In a robot joint this piece lies between motor and strain wave gear. Its main task is to hold the motor shaft within about 0.02 mm of the gear's axis.

- Datum: the link's seat, z = 0, with the gear toward +z.
- Motor housing: Ø85 bore, end face at z = 4; the bonded stator's iron ends at z = −1, and its winding, Ø80, at z = 3.
- Gear: flange face at z = 8, pilot bore Ø88 H6, outside Ø110, twelve M4 screws on Ø102.
- Shaft bearing: 30 × 42 × 7, from z = 7 to 14. It must be held both ways against the gear's thrust.
- Shaft seal: 30 × 40 × 4, beyond the bearing and the shaft's own snap ring, which is Ø33.6 and ends at z = 15.6.
- The gear's grease must reach neither motor nor link.
- Inside the gear's flange, the flexspline's thin web runs inward from Ø88 at z = 10.1 to its cup, Ø63 inside; both flex. The wave generator begins at z = 27.7 near the shaft.
- 600 a year.

Everything here depends on three round faces sharing one axis: the pilot in the housing, the pilot in the gear and the bearing seat. The plate is turned from 6061. Stock stays on the gear's pilot until the last chucking, which finishes all three together. Both pilots are transition fits, since ordinary play would use up the 0.02 mm.

The bearing rests on a 2.5 mm lip at z = 14. A snap ring in a Ø43.2 groove holds it from the motor's side, so thrust is taken both ways. Beyond the lip a Ø40 seat takes the shaft seal. The Ø48 boss round both ends at z = 20.5, clear of the gear.

A groove 1.15 mm deep in the face toward the gear squeezes a 1.5 mm O-ring by 23%, and lies inside the screw circle. The skirt in the housing ends 0.2 mm from the stator and keeps it from sliding toward the gear if the bond should fail, but not from turning: the motor's torque rests on the bond alone.

The part in OpenSCAD (millimetres):

```openscad
// Front plate 25.

$fn = 192;

PRESS = 0.01;
LEAD = 0.5;
FLANGE = 4;
GEAR_FOOT = 8;
STACK_TOP = -1;
SEAL_WIDTH = 4;
SHOULDER_LIP = 2.5;
FRONT_BEARING = 7;  // the height of the bearing that locates the shaft
RING_PLAY = 0.05;   // and its play to each snap ring
FACE_GROOVE = 2;
FACE_GROOVE_DEPTH = 1.15;
SPIGOT = 1.5;
CLEAR = 4.5;  // for the M4 gear screws

// The mating sizes of the gear
d = 110;
circle_d = 102;
count = 12;
hat = 88;  // bore of the flexspline's flange

// z = 0 is the face that it is screwed to, and +z is the output side.
face_ring = 90;  // bore of the O-ring under the flexspline
stator = 85;
bearing_d = 42;
bearing_width = 7;
bore_ring = [43.2, 1.5];  // Seeger SB: groove, thickness
seal_d = 40;

lip = FRONT_BEARING + bearing_width;
eps = 0.01;

function toward(a, b, length) = a + (b - a) * length / norm(b - a);
function corner(p) = [p[0], p[1]];

// The corners of an outline; a third number at a corner is its chamfer.
function chamfered(outline) =
    let (n = len(outline))
    [for (i = [0 : n - 1])
        let (p = outline[i],
             before = corner(outline[(i + n - 1) % n]),
             after = corner(outline[(i + 1) % n]))
        each len(p) == 3
            ? [toward(corner(p), before, p[2]), toward(corner(p), after, p[2])]
            : [p]];

// The face to revolve about Z, from corners (diameter, z).
module half_section(outline) {
    polygon([for (p = chamfered(outline)) [p[0] / 2, p[1]]]);
}

// Carries the front bearing and seal, centres the gear, and backs up the bonded stator.
// The rigid wave generator must stand within about 0.02 of the gear's axis, so both pilots
// are transition fits: H6/js6 in the gear, H6/k6 in the housing.
module front_plate_outline() {
    seat = bearing_d;
    seal = lip + SHOULDER_LIP;
    top = seal + SEAL_WIDTH;
    boss = seat + 6;
    foot = STACK_TOP + 0.2;

    half_section([
        [stator - 4, foot],
        [stator + PRESS, foot, LEAD],
        [stator + PRESS, FLANGE],
        [d, FLANGE, 0.3],
        [d, GEAR_FOOT, 0.3],
        [hat, GEAR_FOOT],
        [hat, GEAR_FOOT + SPIGOT, 0.3],
        [boss, GEAR_FOOT + SPIGOT],
        [boss, top, LEAD],
        [seal_d, top, LEAD],
        [seal_d, seal],
        [seat - 4, seal],
        [seat - 4, lip],
        [seat, lip],
        [seat, FLANGE, 0.3],
        [stator - 4, FLANGE]
    ]);
}

// For the snap ring behind the front bearing's outer ring.
module bore_groove() {
    translate([0, FRONT_BEARING - RING_PLAY - bore_ring[1]])
        square([bore_ring[0] / 2, bore_ring[1] + 2 * RING_PLAY]);
}

module face_groove() {
    translate([face_ring / 2, GEAR_FOOT - FACE_GROOVE_DEPTH])
        square([FACE_GROOVE, FACE_GROOVE_DEPTH + eps]);
}

module gear_screws() {
    for (k = [0 : count - 1])
        rotate([0, 0, 360 * k / count])
            translate([circle_d / 2, 0, FLANGE - eps])
                cylinder(d = CLEAR, h = GEAR_FOOT - FLANGE + 2 * eps);
}

difference() {
    rotate_extrude()
        difference() {
            front_plate_outline();
            bore_groove();
            face_groove();
        }
    gear_screws();
}
```
